Six removable pins hold the height-adjustable table of a workshop press on its uprights, and the operator pulls and refits them by hand; 1,200 are needed a year. From the table's front face, each pin passes through 26 mm holes in the table's webs at 0 to 14 and 223.6 to 237.6 mm and in the upright's flanges at 15.8 to 27.8 and 209.8 to 221.8 mm. It carries up to 187 kN, when the ram presses at the end of its sideways travel, half at each end, and must not wander out either way in a dusty, unheated shop.

Each end carries 93.5 kN, and the centres of web and flange are 14.8 mm apart. That bends the pin with 1.38 kNm, or 860 MPa on a 25.4 mm shank. Mild steel would stay bent and jam in the holes, so the pin is 42CrMo4, hardened and tempered to 40 HRC, which yields at about 1,100 MPa. The shank leaves 0.6 mm of play in the holes for fitting by hand.

A 30 mm head stops it at the front, and its 52 mm length gives the hand a grip. The shank is 260 mm long. A 4.5 mm cross hole at 242 mm takes a spring clip just behind the table, where the pin carries no bending.

It is turned from bright bar. The centre in the head supports the bar for turning the shank, and a 2 mm chamfer leads the pin through four holes in line. In a plain 90° cone a 60° lathe centre would touch only at its tip, so the centre hole has a 60° seat, 9 mm across the mouth, and a 4 mm pilot that keeps the tip clear.

The model, in FreeCAD:

```python
"""Bed pin."""

import FreeCAD as App
import Part
from FreeCAD import Vector

PIN_D, PIN_HEAD_D, PIN_HEAD, PIN_CENTRE = 25.4, 30, 52, 9
PILOT_D, PILOT_L = 4, 9  # length from the head's face to the start of the drill's point
PIN_L = 260
PIN_CLIP_AT = 242
X = Vector(1, 0, 0)

head = Part.makeCylinder(PIN_HEAD_D / 2, PIN_HEAD, Vector(0, 0, -PIN_HEAD))
pin = head.fuse(Part.makeCylinder(PIN_D / 2, PIN_L)).removeSplitter()

rims = [e for e in pin.Edges if min(abs(e.CenterOfMass.z - z) for z in (-PIN_HEAD, PIN_L)) < 0.01]
pin = pin.makeChamfer(2, rims)

# 60 degree seat for the lathe centre, and a pilot deeper than the centre's tip
centre = Part.makeCone(PIN_CENTRE / 2, 0, PIN_CENTRE / 2 * 3 ** 0.5, Vector(0, 0, -PIN_HEAD))
pilot = Part.makeCylinder(PILOT_D / 2, PILOT_L, Vector(0, 0, -PIN_HEAD))
point = Part.makeCone(PILOT_D / 2, 0, PILOT_D / 2 / 3 ** 0.5, Vector(0, 0, PILOT_L - PIN_HEAD))
pin = pin.cut(centre).cut(pilot).cut(point)

# for the spring clip
clip_hole = Part.makeCylinder(4.5 / 2, PIN_D + 2, Vector(PIN_D / 2 + 1, 0, PIN_CLIP_AT), -X)
pin = pin.cut(clip_hole)

result = pin
Part.show(result)
```
